Twelve links a year, for a stage that moves a needle by micrometres. Each passes push and pull from a piezo-driven slider to a small platform, and must yield when other drives shift that platform sideways.

From the slider's front face:
- Slider: M4 thread on the axis, 11 mm deep.
- Platform: flat face 32 mm ahead, with a 4.5 mm hole on the axis. An M4 screw comes through it and reaches 5 mm past the face.
- Sideways shift of the platform: up to 40 µm at the flat face, with 0.00055 rad of tilt that adds to it, as the six drives each work 7 µm either way.
- Axial load: about 25 N in use, up to 850 N of push if the platform is held.
- No play or friction. Side force: under 5 N.
- Tightening either end must not strain the flexible part.
- Dry indoor air, light oil allowed.

Ball joints would bring play, so the link bends at two thin necks. It is turned from tempered 42CrMo4, 8 mm across and 32 long, and oiled.

Each neck is 1.35 mm across and 4 long, and they lie 14 mm apart. Shift and tilt together move the far neck 47 µm, which bends the near one 0.0034 rad and the far one 0.0039. That gives 210,000 × 0.675 × 0.0039 / 4 = 138 MPa in the middle of the far neck, about 173 at its end, and about 4.4 N of side force. Pushing with 850 N adds 850 / 1.43 = 594 MPa, which makes 767. The link is therefore turned from bar no thicker than 16 mm, in which this steel yields at 900 or more; in thicker bar it may yield at 750. Corner radii of 0.5 mm ease the ends of the necks.

The limit on side force sets the size of the necks. At 1.8 mm across they would resist with 14 N against the 5 allowed; 1.35 mm leaves 14 × (1.35 / 1.8)⁴ = 4.4 N. They are turned to within 0.02 mm, as a neck of 1.37 still keeps to 4.7 N.

One end is an M4 stud, 9 long. The other is a flat head with an M4 thread that butts on the platform, so the screw's clearance hole takes up any offset. Flats 7 mm apart on collar and head let a spanner hold each end while it is tightened. The necks are cut last, while everything else is finished.

CAD program (FreeCAD, mm):

```python
"""Strut."""

import FreeCAD as App
import Part
from FreeCAD import Vector
import math

Z = Vector(0, 0, 1)
BOTH = (1, -1)
METRIC = {2: (0.4, 2.4, 4.4, 3.8, 1.5), 2.5: (0.45, 2.9, 5, 4.5, 2), 3: (0.5, 3.4, 6, 5.5, 2.5), 4: (0.7, 4.5, 8, 7, 3),
          5: (0.8, 5.5, 10, 8.5, 4), 6: (1, 6.6, 11, 10, 5), 8: (1.25, 9, 15, 13, 6)}


def tapped(at, out, m, depth):
    """The thread and the deeper core hole of a blind tapped hole."""
    pitch = METRIC[m][0]
    core = round(m - pitch + 0.001, 2 if m <= 3 else 1)
    drilled = depth + 3 * pitch
    return [Part.makeCylinder(m / 2, depth, at, out * -1),
            Part.makeCylinder(core / 2, drilled, at, out * -1)]


STRUT_D, STRUT_FLATS, STRUT_FREE, STRUT_STUD_L, STRUT_SCREW_IN = 8, 7, 32, 9, 5
STRUT_NECKS = (6, 20)
STRUT_NECK_D = 1.35  # the side force grows with its fourth power
STRUT_NECK_L = 4
STRUT_NECK_R = 0.5
STRUT_HOLE = tapped(Vector(0, 0, STRUT_FREE), Z, 4, STRUT_SCREW_IN + 1)


def block(x, y, z):
    """A box between two values of x, of y and of z."""
    return Part.makeBox(abs(x[1] - x[0]), abs(y[1] - y[0]), abs(z[1] - z[0]), Vector(min(x), min(y), min(z)))


def across(width):
    return -width / 2, width / 2


def turned(profile):
    """Revolves (diameter, z) points about z."""
    points = [Vector(d / 2, 0, z) for d, z in profile]
    face = Part.Face(Part.makePolygon(points + points[:1]))
    return face.revolve(Vector(0, 0, 0), Z, 360)


def stud(d, pitch, start, end):
    """Profile points of a thread from its shoulder, over its relief, to its chamfered end."""
    way, root = (1 if end > start else -1), round(d - 1.4 * pitch, 1)
    relief = start + way * max(1.5, 2 * pitch)
    return [(root, start), (root, relief), (d, relief), (d, end - way * (d - root) / 2), (root, end)]


def neck(z):
    """The ring to cut away around a neck, rounded where it meets the neck's ends."""
    x0, x1 = STRUT_NECK_D / 2, STRUT_NECK_D / 2 + STRUT_D
    z0, z1 = z - STRUT_NECK_L / 2, z + STRUT_NECK_L / 2
    r = STRUT_NECK_R
    k = r * (1 - math.sqrt(0.5))
    a, b = Vector(x0 + r, 0, z0), Vector(x1, 0, z0)
    c, d = Vector(x1, 0, z1), Vector(x0 + r, 0, z1)
    e, f = Vector(x0, 0, z1 - r), Vector(x0, 0, z0 + r)
    curves = [
        Part.LineSegment(a, b),
        Part.LineSegment(b, c),
        Part.LineSegment(c, d),
        Part.Arc(d, Vector(x0 + k, 0, z1 - k), e),
        Part.LineSegment(e, f),
        Part.Arc(f, Vector(x0 + k, 0, z0 + k), a),
    ]
    face = Part.Face(Part.Wire([curve.toShape() for curve in curves]))
    return face.revolve(Vector(0, 0, 0), Z, 360)


STRUT_PROFILE = [(0, -STRUT_STUD_L), *stud(4, METRIC[4][0], 0, -STRUT_STUD_L)[::-1], (STRUT_D, 0), (STRUT_D, STRUT_FREE), (0, STRUT_FREE)]

strut = turned(STRUT_PROFILE)
for z in STRUT_NECKS:
    strut = strut.cut(neck(z))
for s in BOTH:  # a spanner holds collar and head, so that no neck is twisted
    strut = strut.cut(block((s * STRUT_FLATS / 2, s * STRUT_D), across(STRUT_D), (0, STRUT_FREE)))
for hole in STRUT_HOLE:
    strut = strut.cut(hole)

result = strut.removeSplitter()
Part.show(result)
```
